The front caster of a robot floor cleaner needs an axle for its wheel. The wheel is acetal, 22 mm across and 19 wide. Its bore is narrowest in the middle, 3.25 mm, and must run freely on the axle. The fork is acetal too: two cheeks about 19.8 mm apart, with 2.9 mm holes in line. Nothing may stand out more than 17 mm from the wheel's middle, or it would leave the fork's round outline. At worst the whole robot, 54 N, comes down on this wheel as it drops off a sill. Expect wet floors, grit and hair. The axle must neither turn nor creep out of the fork. Quantity: 300,000 a year.

The wheel bears on the middle of its bore, so I treat the axle as a beam with a central load: 54 × 19.8 / 4 = 267 N mm. A 3 mm pin has a section modulus of 2.65 mm³, which gives 101 MPa. That is for the weight at rest. Set down suddenly, even with no fall, it counts double: 202 MPa. Soft cold-heading steel yields at about 250 MPa and carries that, but a fall off a sill strikes harder still, and from some 130 N the axle starts to bend. So the drop must be tried on a hard floor before the steel is settled. Zinc plating keeps rust off.

At 3 mm the pin has 0.25 mm of play in the wheel and is tight in the 2.9 mm holes. Its length is 24 mm, so about 2 mm sits in each cheek and both ends stay well inside the fork's outline. One end is knurled, to bite into the acetal and stop it turning. Both ends are tapered by 0.3 mm to find the second hole. It has no head, so it goes in from the side and ends up sunk. Cut from wire and formed cold, it wastes almost nothing.

The model, in build123d:

```python
"""Caster axle, along z from one end; the wheel's middle is at z = 12. The knurl, on the last 2 mm of one end, is not drawn."""

from build123d import *

CASTER_AXLE_D = 3


def outline(*points, radius=0):
    """A closed outline through (x, y) points; (x, y, "arc") is the middle of an arc between its neighbours."""
    ring = [points[-1], *points, points[0]]
    sides = [Edge.make_three_point_arc(before, here[:2], after) if len(here) == 3 else Edge.make_line(here, after) for before, here, after in zip(ring, ring[1:], ring[2:]) if len(after) == 2]
    with BuildSketch() as sketch:
        add(Face(Wire(sides)))
        if radius:
            fillet(sketch.vertices(), radius)
    return sketch.sketch


def turned(*points, at=(0, 0), arc=(0, 360)):
    """A body of revolution about z through (radius, z) points."""
    section = outline(*points).face().moved(Pos(*at) * Rot(0, 0, arc[0]) * Plane.XZ.location)
    return Solid.revolve(section, arc[1] - arc[0], Axis((*at, 0), (0, 0, 1)))


diameter = CASTER_AXLE_D
length = 24

r = diameter / 2
with BuildPart() as pin:
    add(turned((0, 0), (r * 0.8, 0), (r, r * 0.2), (r, length - r * 0.2), (r * 0.8, length), (0, length)))

result = pin.part
```
